A drone's arms plug into its body, and a captive ring on each arm pulls the joint together. Lengths count outward from the end of the body's root.

- Body side: an M62 x 1.5 outside thread from -0.5 to 8, ending in the face on which the arm seats.
- Arm side: a flange of 60 mm diameter from 8 to 11.5, with a 52 mm journal behind it. Round the flange's rim are notches for an M3 cone-point screw at 9.75, which must keep the ring from turning.
- Clamp force: 1,400 N, from 18 N m applied with a DIN 1810 A hook spanner, size 68 to 75. Crews also spin it by hand.
- Skins end at -1 and a cover begins at 14; the ring touches neither.
- Outdoors, undone daily.
- 1,200 a year.

It is a round, threaded part that wears with daily use, so I turn it from 6061-T6 and hard anodise it. A coating of 0.05 mm closes the thread by about 0.1 mm on its pitch diameter, so the thread is cut 0.1 mm over size, to be 6H after anodising. An outside diameter of 70 mm suits the spanner.

The ring runs from 0.5 to 13.5, which leaves 1.5 mm to the skins and 0.5 to the cover. That holds while it is tight. To come off, it has 7.5 mm of thread to leave, and if the arm sticks it rubs on a cover at 14 after a third of a turn. A shorter ring can't cure that, as flange and cover are only 2.5 mm apart and the lip lies between them. So I'm asking the cover's designer to begin it at 21.5, which is 7.5 mm further out. The ring then leaves its thread while the arm is still seated, with its end at 21 and 0.5 mm to spare. As long as the cover begins at 14, crews must pull the arm outward as they undo the ring. Its thread ends at 8.5, just past the body's. Behind it a 62.4 mm relief lets the threading tool run out and clears the flange. A 2 mm lip with a 52.4 mm bore then overlaps the flange by 3.8 mm and draws it in, with 0.2 mm of play on the journal.

Twelve slots, 6 wide and 2.5 deep, take the spanner's nose every 30° and give fingers a grip. That depth still leaves 1.3 mm of wall over the relief. The lock screw's hole lies between two slots, where the wall is 3.8 mm thick and gives the M3 its thread. The coating would close that thread by 0.1 mm too, and the screw would bind, so the hole is tapped first and plugged while the ring is anodised.

The model, in FreeCAD:

```python
"""Lock ring. Its lip draws the arm's flange onto the body. The slots take the spanner, and give a grip to the hand."""

import FreeCAD as App
import Part
from FreeCAD import Vector

THREAD_D = 62
FLANGE_END = 11.5
RING_D, RING_START, RING_END, RING_BORE, RING_RELIEF = 70, 0.5, 13.5, 52.4, (62.4, 8.5)
RING_CHAMFER, RING_SLOTS, RING_SLOT, RING_SLOT_BLEND = 0.8, 12, (6, 2.5), 1.6  # for the spanner: width and depth
LOCK_SCREW_AT = 9.75


def half_section(points):
    """The half section (r, z) of a round piece, to be revolved about z."""
    return Part.Face(Part.makePolygon([Vector(x, 0, z) for x, z in points + points[:1]]))


def spanner_slot():
    width, depth = RING_SLOT
    slot = Part.makeBox(width + 2, width, RING_END + 1, Vector(RING_D / 2 - depth, -width / 2, 0))
    return slot.makeFillet(RING_SLOT_BLEND, [e for e in slot.Edges if e.BoundBox.ZLength > 1])


r = RING_D / 2
ring = half_section([(THREAD_D / 2, RING_START), (r - RING_CHAMFER, RING_START), (r, RING_START + RING_CHAMFER),
                     (r, RING_END - RING_CHAMFER), (r - RING_CHAMFER, RING_END), (RING_BORE / 2, RING_END), (RING_BORE / 2, FLANGE_END),
                     (RING_RELIEF[0] / 2, FLANGE_END), (RING_RELIEF[0] / 2, RING_RELIEF[1]), (THREAD_D / 2, RING_RELIEF[1])])
ring = ring.revolve(Vector(0, 0, 0), Vector(0, 0, 1), 360)

slot = spanner_slot()
ring = ring.cut([slot.rotated(Vector(0, 0, 0), Vector(0, 0, 1), (i + 0.5) * 360 / RING_SLOTS) for i in range(RING_SLOTS)])
ring = ring.cut(Part.makeCylinder(1.5, 8, Vector(r - 7, 0, LOCK_SCREW_AT), Vector(1, 0, 0)))

result = ring.removeSplitter()
Part.show(result)
```
